- Guides a sliding stop pin that holds a rod up in an upright tube; one a year.
- Datum: the tube's axis at the pin's height. "Back" is away from the tube along the pin.
- Pin: 5.92 mm, ground steel, level, its axis 2.6 mm right of the datum. Its tip reaches to 3 mm from the tube's axis.
- Tube: 26 mm outside, plastic, and must not be loaded.
- Mount: a flat steel face 10.5 mm left of the datum, 4 mm thick, 30 mm high. Countersunk 4.5 mm holes are 18 mm back, 9 mm above and below the pin.
- Bracket wall: 14.5 mm right of the datum.
- Solenoid plunger: 10 mm across; its outward travel must end 31 mm back.
- Load: a blow of about 435 N down on the pin's tip. No lubrication.

Dry sliding on ground steel suggests acetal, milled to 21 × 22 × 30 mm over all. The bore is reamed to 6 mm, which leaves 0.08 mm of play, with a small countersink at the rear. The flat rear face, 31 mm back, is the plunger's stop.

The pin wants support close to its tip, so the front is hollowed to a 13.6 mm radius round the tube. That leaves 0.6 mm of air and about 17 mm of bearing.

Two M4 threads, 10 mm deep in 12 mm holes, meet the mount. A 12 mm countersunk screw reaches 8 mm in. The blow acts 15 mm ahead of them: 435 × 15 / 18 = 363 N level and 218 N down on each, 423 N together. Over 4 × 8 mm of acetal that is 13 MPa, and the upper screw is pulled as well. The force is an estimate, so this needs a test.

The model, in OpenSCAD:

```openscad
// Pin guide. From its rear face, in line with the tube's axis; its saddle backs the tube.

$fn = 96;

SIDES = [-1, 1];
PITCH = [[2, 0.4], [3, 0.5], [4, 0.7], [5, 0.8]];  // coarse threads, ISO 261
PROFILE = 30;
COLUMN_GAP = 32;
TUBE_X = 157;
TUBE_D = 26;
HEAD_T = 1.5;
HEAD_IN = COLUMN_GAP / 2 - HEAD_T;
MOUNT_T = 4;
SOLENOID_AXIS = 13.1;  // plunger axis above the base
MOUNT_Y = MOUNT_T - HEAD_IN;  // the face that solenoid and guide stand on
PIN_Y = MOUNT_Y + SOLENOID_AXIS;
GUIDE_X = 126;
GUIDE_L = 21;
GUIDE_W = 22;
GUIDE_PLAY = 0.6;  // from the saddle to the tube
GUIDE_BORE = 6;
GUIDE_SCREW = 4;
GUIDE_SCREWS = [for (s = SIDES) [139, s * 9]];  // close to the tube, as they take the blow of a rod that is let fall on the stop
GUIDE_THREAD = 10;
SINK = 0.5;  // countersink depth at 90 degrees
eps = 0.01;

module body() {
    linear_extrude(PROFILE, center = true)
        difference() {
            translate([0, MOUNT_Y]) square([GUIDE_L, GUIDE_W]);
            translate([TUBE_X - GUIDE_X, 0]) circle(TUBE_D / 2 + GUIDE_PLAY);
        }
}

module pin_bore() {
    translate([-eps, 0, 0]) rotate([0, 90, 0]) {
        cylinder(h = GUIDE_L + 2 * eps, d = GUIDE_BORE);
        cylinder(h = SINK + eps, r1 = GUIDE_BORE / 2 + SINK + eps, r2 = GUIDE_BORE / 2);
    }
}

module screw_hole() {
    translate([0, -eps, 0]) rotate([-90, 0, 0]) {
        cylinder(h = GUIDE_THREAD + eps, d = GUIDE_SCREW);
        cylinder(h = GUIDE_THREAD + 2 + eps, d = GUIDE_SCREW - lookup(GUIDE_SCREW, PITCH));
    }
}

difference() {
    body();
    translate([0, PIN_Y, 0]) pin_bore();
    for (p = GUIDE_SCREWS)
        translate([p[0] - GUIDE_X, MOUNT_Y, p[1]]) screw_hole();
}
```
